Two links of a robot arm, 150 mm in diameter, are joined by a ring of 24 countersunk M4 screws. This part covers those screws, keeps dust and splashed water off them, and leaves nothing for a hand or sleeve to catch on. The screws lie in a groove 9.5 mm wide and 1.2 mm deep, so its floor is 147.6 mm across; their countersinks are 9.4 mm wide at that floor and centred in it. A fitter must be able to take the cover off and put it back whenever the joint is opened. Grease and welding dust are about. Volume is 600 a year.

A closed elastic ring needs no fastener and leaves no gap, so I mould a plain band in NBR, which stands the grease. It is stretched over the link's 150 mm rim and drops into the groove.

The bore is 144.0 mm, 3.6 under the floor's diameter, which stretches the band by 2.5 %. A bore of 147.0 mm would stretch it by only 0.4 %, which is too little: moulding can leave the bore 0.7 mm over size, and a joint 30 °C warmer lets the rubber outgrow the metal by another 0.6 mm, so the band could lie slack and let water under. Of the 3.6 mm, 2.3 mm are left after both.

In place the band must fill the groove's full 9.5 mm. The countersinks leave less than 0.1 mm of floor on each side, so a narrower band would uncover them. I mould it 9.8 mm wide, because the stretch takes 0.1 mm off its width and moulding up to 0.2 mm. The widest, 9.9 mm once stretched, is squeezed into the groove by 4 %.

At 1.6 mm thick it fills the 1.2 mm groove and stands about 0.4 mm proud, as a soft edge. The section is a plain rectangle, so there is no wrong way round.

CAD program (CadQuery, mm):

```python
"""Band L."""

import cadquery as cq

BAND = 1.2  # depth of the groove that the band lies in
RUBBER_GRIP = 1.8  # from the groove's floor in to the band's bore as moulded, which stretches it by 2.5 %
BAND_T = 1.6  # the band's thickness
BAND_SPARE = 0.15  # a side: extra width for what stretch and moulding take off

d = 150  # outside
rim = 2.5
band = 9.5

seat = d / 2 - BAND
bore = seat - RUBBER_GRIP  # radius; the band is drawn as moulded, before it is stretched

result = (
    cq.Workplane("XY", origin=(0, 0, rim - BAND_SPARE))
    .circle(bore + BAND_T)
    .circle(bore)
    .extrude(band + 2 * BAND_SPARE)
)
```
